The little finger and the thumb of our robotic hand end in the same slim fingertip. Datum: its joint pin's centre; X along the pin, Z to the tip, +Y the palm side.

The 3 mm pin is fast in your part and turns in a fork 10 mm wide, floor at z −7, through 0 to 90°. A return spring, coil radius 4 mm, wire 0.5, sits on −X. A 0.8 mm cord bends the joint at 6 mm radius, in the plane x 1.05, with up to 122 N. It ends in a hollow M5 screw, which sits in a heat-set insert 6 mm in diameter and 5 long, and must be reached from the palm side to trim the angle.

A rubber pad, 14 × 7 × 1.5 mm, is glued on with its centre about 26 mm from the pin, and presses with 5 N. Low weight matters, as the fingers carry it. 100 a year.

Light and rounded outside, with a cord turning a corner inside: that is a job for powder printing in PA12, with only the pin's seat reamed.

The body is a bullet 14.6 mm wide that ends 39 mm from the pin. Above z 16 it is hollow with 2 mm walls. The loose powder leaves by a 4 mm hole, which the pad then covers. The pad's flat is sunk 1.6 mm into the bullet and tilted 6°.

The 9.4 mm tongue has the spring's room on one side and the cord's groove on the other. The cord leaves the groove, turns over a saddle at 2.5 mm radius to its centre, and runs out toward the palm side into the screw. The saddle spares it a sharp edge at 122 N.

The insert's hole is centred at z 11.6, which leaves 1.4 mm of nylon between the insert and the hollow. Its mouth is 0.3 mm wider than the insert, to guide it in.

Behind the mouth the hole is 5.6 mm, so that the knurl melts 0.2 mm into the nylon all round. A 6 mm hole, just the insert's size, leaves the knurl no nylon to melt into, and the cord can then drag the insert 1.6 mm in to the hole's floor, which is 15° of the tip's angle. The hole also lies 1.05 mm off the middle: beside the insert's outer end the bullet alone leaves only 0.2 mm of nylon on the +X flank, and the mouth breaks through it. So a boss 9 mm in diameter stands round the hole, flush with the pad's flat, and gives the insert 1.5 mm of nylon on that flank.

CAD program (FreeCAD, mm):

```python
"""Slim tip."""

import math
import FreeCAD as App
import Part
from FreeCAD import Vector


class Spring:
    def __init__(self, name, wire, r, pitch, turns, lean, preload):
        self.name, self.wire, self.r, self.pitch = name, wire, r, pitch
        self.turns, self.lean, self.preload = turns, lean, preload


class Bush:
    def __init__(self, name, bore, outside, length, flange_d, flange_t):
        self.name, self.bore, self.outside = name, bore, outside
        self.length, self.flange_d, self.flange_t = length, flange_d, flange_t


class Bullet:
    def __init__(self, length, width, y):
        self.length, self.width, self.y = length, width, y


CURL = 3
TONGUE_W = 9.4
BARREL_R = 6.5
NECK = 7  # from the pin to the fork's floor, and to where a link grows wider than its tongue
HEEL_FROM = 2.5
HEEL = 5.6
PULLEY_R = 6
CORD_D = 0.8
GROOVE_W, GROOVE_R = 1.1, 9.5
PLANE_A = 1.05
CORD_BORE = 1.2
JOINT_SPRING = Spring("Joint spring", 0.5, 4, 0.55, 6, 25, 105)  # 7 to 14 N mm
SPRING_ARM = 4.8
SPRING_ROOM_W, SPRING_ROOM_OPEN, SPRING_PLAY = 4.4, 2, 0.25
SPRING_LIP = 1.1  # behind the room: the wound spring's foot rests on it until the fork's hole takes it
FOOT_HOLE_D = 1.2
BUSH = Bush("Small bush", 3, 5, 2.5, 6.5, 0.6)  # the fork's bush; its bore is the pin's size
SEAT_LEAD_IN = 0.3
SEAT_UNDER = 0.01  # a seat is drawn that much under its reamer; in nylon it is printed with 0.4 of stock a side
FIT = 0.15  # how much wider than the insert the mouth of its hole is, on each side
SLIM_TIP = Bullet(32, 14.6, -1.2)
BULLET_ROWS = [(0, 1), (0.2, 1), (0.4, 0.95), (0.6, 0.86), (0.76, 0.77), (0.88, 0.65), (0.96, 0.42), (1, 0)]  # share of length, share of width
PAD_L = 14
PAD_W = 7
PAD_AT = 0.6
PAD_SLOPE = 6
PAD_SINK = 1.6
TIP_WALL, TIP_HOLLOW_Z, ESCAPE_D = 2, 16, 4  # a tip is hollow, and its powder leaves under the pad
TIP_TURN_R, TIP_TURN_SLOT, TIP_FLOOR_Y, TIP_INSERT_Y = 2.5, 3.8, -2, 4.6  # a tip's cord turns round a saddle, in a slot, at the floor of its adjuster's hole
TIP_INSERT_D = 6
TIP_INSERT_HOLE_D, TIP_BOSS_D = 5.6, 9  # the insert's knurl melts into the hole's wall; the boss keeps nylon round it on the +X flank
X = Vector(1, 0, 0)


def plate(x, thickness, arc, corners):
    """A plate from x toward +x; its outline is an arc through three points (y, z), then straight from corner to corner."""
    start, middle, end = [Vector(x, *p) for p in arc]
    lines = Part.makePolygon([end] + [Vector(x, *p) for p in corners] + [start])
    outline = Part.Wire([Part.Arc(start, middle, end).toShape()] + lines.Edges)
    return Part.Face(outline).extrude(X * thickness)


def both(v):
    return -v, v


def rod(start, end, d):
    way = end - start
    return Part.makeCylinder(d / 2, way.Length, start, way)


def lead_in(mouth, way, d, size=0.3):
    return Part.makeCone(d / 2 + size, d / 2, size, mouth, way)


def room_r(spring):
    return spring.r + spring.wire / 2 + SPRING_PLAY


def tongue_back(spring):
    return -max(BARREL_R, room_r(spring) + SPRING_LIP)


def tongue(back):
    slant = BARREL_R * math.sqrt(0.5)
    return plate(
        -TONGUE_W / 2,
        TONGUE_W,
        [(BARREL_R, 0), (slant, -slant), (0, -BARREL_R)],
        [(-HEEL_FROM, -NECK), (-HEEL, -NECK), (back, -math.sqrt(HEEL ** 2 + NECK ** 2 - back ** 2)), (back, NECK), (BARREL_R, NECK)],
    )


def pin_seat():
    """The seat of the pin, with its lead-ins."""
    d = BUSH.bore - SEAT_UNDER
    seat = rod(Vector(-TONGUE_W / 2, 0, 0), Vector(TONGUE_W / 2, 0, 0), d)
    cones = [lead_in(Vector(x, 0, 0), Vector(-x, 0, 0), d, SEAT_LEAD_IN) for x in both(TONGUE_W / 2)]
    return [seat] + cones


def cord_groove(x):
    """A pulley's groove, with the slot in which the cord turns round its saddle."""
    y, z = TIP_TURN_AT
    r = TIP_TURN_R - CORD_D / 2
    top = TIP_KNOT_Z + CORD_BORE
    # the slot is open at both ends, and straight from each to its corner
    groove = plate(
        x - GROOVE_W / 2,
        GROOVE_W,
        [(y, NECK), (y - r, z), (y, z + r)],
        [
            (y, top),
            (y - TIP_TURN_SLOT, top),
            (y - TIP_TURN_SLOT, NECK),
            (-GROOVE_R, NECK),
            (-GROOVE_R, NECK - 2 * GROOVE_R),
            (GROOVE_R, NECK - 2 * GROOVE_R),
            (GROOVE_R, NECK),
        ],
    )
    pulley = Part.makeCylinder(PULLEY_R - CORD_D / 2, GROOVE_W, Vector(x - GROOVE_W / 2, 0, 0), X)
    return groove.cut(pulley)


def spring_room(spring):
    """The room for a spring's coil, with the slot for its arm."""
    x = -TONGUE_W / 2
    r = room_r(spring)
    room = plate(
        x,
        SPRING_ROOM_W,
        [(math.sqrt(r ** 2 - SPRING_ROOM_OPEN ** 2), SPRING_ROOM_OPEN), (0, r), (-r, 0)],
        [(-r, -GROOVE_R), (2 * GROOVE_R - r, -GROOVE_R), (2 * GROOVE_R - r, 0), (GROOVE_R, 0), (GROOVE_R, SPRING_ROOM_OPEN)],
    )
    arm = Part.makeBox(SPRING_ROOM_W, FOOT_HOLE_D, SPRING_ARM + 0.3, Vector(x, -spring.r - spring.wire / 2 - 0.02, 0))
    arm.rotate(Vector(0, 0, 0), X, CURL - spring.lean)
    hub = Part.makeCylinder(spring.r - spring.wire / 2 - 2 * SPRING_PLAY, SPRING_ROOM_W, Vector(x, 0, 0), X)
    return room.fuse(arm).removeSplitter().cut(hub)


def pad_place(size):
    """The flat on a fingertip's palm side: Z points out of it."""
    (a, wide_a), (b, wide_b) = next(pair for pair in zip(BULLET_ROWS, BULLET_ROWS[1:]) if pair[1][0] >= PAD_AT)
    half = size.width / 2 * (wide_a + (wide_b - wide_a) * (PAD_AT - a) / (b - a))
    return App.Placement(Vector(0, size.y + half - PAD_SINK, NECK + PAD_AT * size.length), App.Rotation(X, PAD_SLOPE - 90))


def beyond_pad(size, z=0):
    """All that lies further out than z from the pad's flat."""
    box = Part.makeBox(2 * size.width, 2 * size.length, size.width, Vector(-size.width, -size.length, z))
    return box.transformed(pad_place(size).toMatrix())


TIP_TURN_AT = TIP_FLOOR_Y, NECK + TIP_TURN_R - CORD_D / 2
TIP_KNOT_Z = TIP_TURN_AT[1] + TIP_TURN_R
size = SLIM_TIP
axis = Vector(0, size.y, 0), Vector(0, 0, 1)

rows = [(share * size.width / 2 - TIP_WALL, max(TIP_HOLLOW_Z, NECK + along * size.length)) for along, share in BULLET_ROWS[1:-2]]
rows = [(0, rows[0][1])] + rows + [(0, rows[-1][1]), (0, rows[0][1])]
hollow = Part.Face(Part.makePolygon([Vector(0, size.y + r, z) for r, z in rows])).revolve(*axis, 360)
hollow = hollow.cut(beyond_pad(size, -TIP_WALL))
escape = Part.makeCylinder(ESCAPE_D / 2, 4 * TIP_WALL, Vector(0, (PAD_L - PAD_W) / 2, -2 * TIP_WALL))
escape = escape.transformed(pad_place(size).toMatrix())

points = [Vector(0, size.y + share * size.width / 2, NECK + along * size.length) for along, share in BULLET_ROWS]
flank = Part.BSplineCurve()
flank.interpolate(Points=points, InitialTangent=Vector(0, 0, 1), FinalTangent=Vector(0, -1, 0))
chamfer = 0.6
start = flank.parameter(points[0] + Vector(0, 0, chamfer))
lines = Part.makePolygon([points[-1], Vector(0, size.y, NECK), points[0] - Vector(0, chamfer, 0), flank.value(start)])
tip = Part.Face(Part.Wire([flank.toShape(start, flank.LastParameter)] + lines.Edges)).revolve(*axis, 360)

mouth = Vector(PLANE_A, size.width, TIP_KNOT_Z)
floor = Vector(PLANE_A, TIP_FLOOR_Y, TIP_KNOT_Z)
tip = tip.fuse(rod(floor, mouth, TIP_BOSS_D))  # the pad's flat then cuts it flush
tip = tip.cut(beyond_pad(size))
tip = tip.fuse(tongue(tongue_back(JOINT_SPRING))).removeSplitter()
tip = tip.cut(hollow)
tip = tip.cut(escape)
for tool in pin_seat():
    tip = tip.cut(tool)
tip = tip.cut(spring_room(JOINT_SPRING))
tip = tip.cut(cord_groove(PLANE_A))
tip = tip.cut(rod(mouth, Vector(PLANE_A, TIP_INSERT_Y, TIP_KNOT_Z), TIP_INSERT_D + 2 * FIT))
tip = tip.cut(rod(mouth, floor, TIP_INSERT_HOLE_D))

result = tip
Part.show(result)
```
